On a toy's remote, the lower part of the face is a separate piece in a contrasting colour, where the child's hand holds it. Datum: lower end, on the seam with the back shell; heights go forward.

The remote is 37 mm wide near its lower end and 47 at z = 42, and its face is 6.3 high. The upper face shell, with a 2 mm wall, meets this piece along a line through x, z = (±10.5, 20.3), (±15, 33) and on toward (±30, 46.5). Two tongues of that shell, x = ±5.5 to ±9.5, reach down to z = 17.3; their tops are 4.2 high, and this piece must keep them from lifting.

The back shell has a rebate for a lip, 1.4 mm deep, and two screw tubes at x = ±12, z = 9.5 that meet this piece 3.5 behind the seam, in sockets 5.6 wide. Screws are 2.6 mm. Expect 850 mm drops and 60,000 a year.

The piece must look like one face with its neighbour, so it has the same 2 mm wall and height, and the joint is only 0.1 mm wide. Its inner face lies 4.3 mm ahead of the seam, 0.1 over the neighbour's tongues. Once the two screws pull it down, the tongues can't lift, and the joint stays level without a screw of its own.

Two bosses, 5.4 mm at their tips, reach 3.5 mm behind the seam into the back shell's sockets. Their pilots are 8.2 mm deep and stop 1.6 mm below the visible face, so nothing breaks through. A lip 1.2 mm high runs round the outer edge and lines up the seam between the screws.

ABS holds the screws and takes the drops. All of it opens front to back, so it needs a plain two-plate mould, gated on the lower edge. An oval line, 0.5 mm deep, decorates the face.

The model, in FreeCAD:

```python
"""Remote grip."""

import math
import FreeCAD as App
import Part
from FreeCAD import Vector

DRAFT = 0.7
LIP_H = 1.2
PILOT_D = 2.05
BOSS_D = 5.4
REMOTE_H = 95
REMOTE_FRONT = 6.3
REMOTE_WALL, REMOTE_LIP = 2, 0.95
REMOTE = [(-7, 0, 20), (7, 0, 20), (18.7, 3, 8), (23.5, 42, 200), (24, REMOTE_H, 17), (-24, REMOTE_H, 17), (-23.5, 42, 200), (-18.7, 3, 8)]
GRIP = [(-30, -5), (30, -5), (30, 46.5), (15, 33), (10.5, 20.3), (-10.5, 20.3), (-15, 33), (-30, 46.5)]
GRIP_OVAL, GRIP_OVAL_Z = (19, 7.5), 11.3
GRIP_SCREWS = [(-12, 9.5), (12, 9.5)]
REMOTE_JOINT = 3.5


def tan(degrees):
    return math.tan(math.radians(degrees))


def spot(at, height):
    """A point seen from the front; heights point forward, along -Y."""
    return Vector(at[0], -height, at[1])


def outline(points, height, grow=0):
    """The wire through anticlockwise corners (x, z, radius), moved outward by grow."""
    corners, edges = [], []
    for a, b, c in zip(points[-1:] + points[:-1], points, points[1:] + points[:1]):
        at = spot(b, height)
        u = (at - spot(a, height)).normalize()
        v = (spot(c, height) - at).normalize()
        at = at + Vector(u.z + v.z, 0, -u.x - v.x) * (grow / (1 + u.dot(v)))
        if len(b) > 2:
            r = b[2] + grow
            half = u.getAngle(v) / 2
            reach = r * math.tan(half)
            middle = at + (v - u).normalize() * (r / math.cos(half) - r)
            corners.append((at - u * reach, middle, at + v * reach))
        else:
            corners.append((at,))
    for here, following in zip(corners, corners[1:] + corners[:1]):
        if len(here) > 1:
            edges.append(Part.Arc(*here).toShape())
        edges.append(Part.LineSegment(here[-1], following[0]).toShape())
    return Part.Wire(edges)


def rect(x0, y0, x1, y1, r):
    return [(x0, y0, r), (x1, y0, r), (x1, y1, r), (x0, y1, r)]


def block(points, root, tip, grow=0):
    """A prism between two heights."""
    return Part.Face(outline(points, root, grow)).extrude(Vector(0, root - tip, 0))


def pillar(at, d, root, tip):
    """A boss: d across at its tip, thicker toward its root."""
    length = root - tip
    return Part.makeCone(d / 2 + length * tan(DRAFT), d / 2, length, spot(at, root), Vector(0, 1, 0))


def pilot(at, mouth, depth):
    """A pilot hole with its lead-in, from the height mouth onward."""
    profile = [(0, -0.1), (PILOT_D / 2 + 0.4, -0.1), (PILOT_D / 2, 0.3), (PILOT_D / 2 - depth * tan(0.6), depth), (0, depth)]
    points = [spot((at[0] + r, at[1]), mouth + h) for r, h in profile]
    return Part.Face(Part.makePolygon(points + points[:1])).revolve(spot(at, mouth), Vector(0, -1, 0), 360)


def remote_form(inset):
    depth, edge = REMOTE_FRONT - inset, 4.5 - inset
    form = Part.makeLoft([outline(REMOTE, 0, -inset), outline(REMOTE, depth, -inset - depth * tan(1))], True, True)
    return form.makeFillet(edge, [e for e in form.Edges if e.CenterOfMass.y < -depth + 0.01])


def remote_face():
    """The whole front shell with its lip, before it is parted into front and grip."""
    lip = block(REMOTE, 0, -LIP_H, REMOTE_LIP - REMOTE_WALL).cut(block(REMOTE, 1, -2, -REMOTE_WALL))
    return remote_form(0).cut(remote_form(REMOTE_WALL)).fuse(lip).removeSplitter()


oval = rect(-GRIP_OVAL[0] / 2, GRIP_OVAL_Z - GRIP_OVAL[1] / 2, GRIP_OVAL[0] / 2, GRIP_OVAL_Z + GRIP_OVAL[1] / 2, GRIP_OVAL[1] / 2 - 0.2)
grip = remote_face().common(block(GRIP, -3, 10, -0.05))
grip = grip.cut(block(oval, REMOTE_FRONT - 0.5, 10, 0.5).cut(block(oval, 0, 11, -0.5)))
grip = grip.fuse([pillar(at, BOSS_D, REMOTE_FRONT - 1, -REMOTE_JOINT) for at in GRIP_SCREWS]).removeSplitter()
grip = grip.cut([pilot(at, -REMOTE_JOINT, 8.2) for at in GRIP_SCREWS])

result = grip.removeSplitter()
Part.show(result)
```
